To tighten or loosen a flask on a rotary evaporator, the user holds the drive hub still by pressing a small pin into it with one finger; a spring returns the pin, which must never drop out. Along the pin's line, measured from the hub's axis, the hub's surface is at 22 mm, with 4.5 mm holes drilled 2.65 mm deep plus the drill's point, a fixed web with a 4 mm hole stands from 28.5 to 31.5 mm, and the head's outer wall, with an 8 mm hole, from 41.5 to 44.7 mm. The spring, 5 mm inside and 6 mm outside, sits on the web's outer face and needs 10 mm of length at rest; the pin goes in from outside, sees an estimated 0.65 N m of hand torque on the hub and occasional solvent drips, and is wanted 4,000 times a year.

Pressed, the pin must reach the hub; released, it must stay clear of it. It is 27.5 mm long, rests with its tip 1 mm off the hub and enters 3 mm after a 4 mm push. Stainless 303 turns cleanly and stands the drips, and the whole pin is turned in one chucking, then tumbled.

The stem is 3.9 mm across for the web's 4 mm hole, and the button 7.9 mm for the wall's 8 mm hole, so two separate places guide it. The button's shoulder, 10 mm from the web, holds the spring. Fully pressed, the button still stands 1.8 mm proud of the wall.

A groove 0.7 mm wide and 3.2 mm across takes a clip on the web's inner side, which keeps the pin in against the spring. A 0.3 mm chamfer helps the tip find its hole.

The torque gives 0.65 / 0.0205 = 32 N at the tip. Bending at the web is 32 x 8 / 5.8 = 44 MPa, low for this steel.

The model, in OpenSCAD:

```openscad
// Lock pin.

$fn = 96;

LOCK_TIP = 23;
LOCK_GUIDE = 28.5;
LOCK_BUTTON = 41.5;
LOCK_PIN = [
    [0, LOCK_TIP],
    [1.65, LOCK_TIP],
    [1.95, LOCK_TIP + 0.3],
    [1.95, LOCK_GUIDE - 0.7],
    [1.6, LOCK_GUIDE - 0.7],
    [1.6, LOCK_GUIDE],
    [1.95, LOCK_GUIDE],
    [1.95, LOCK_BUTTON],
    [3.95, LOCK_BUTTON],
    [3.95, 49.5],
    [3.2, 50.5],
    [0, 50.5]
];

rotate_extrude()
    polygon(LOCK_PIN);
```
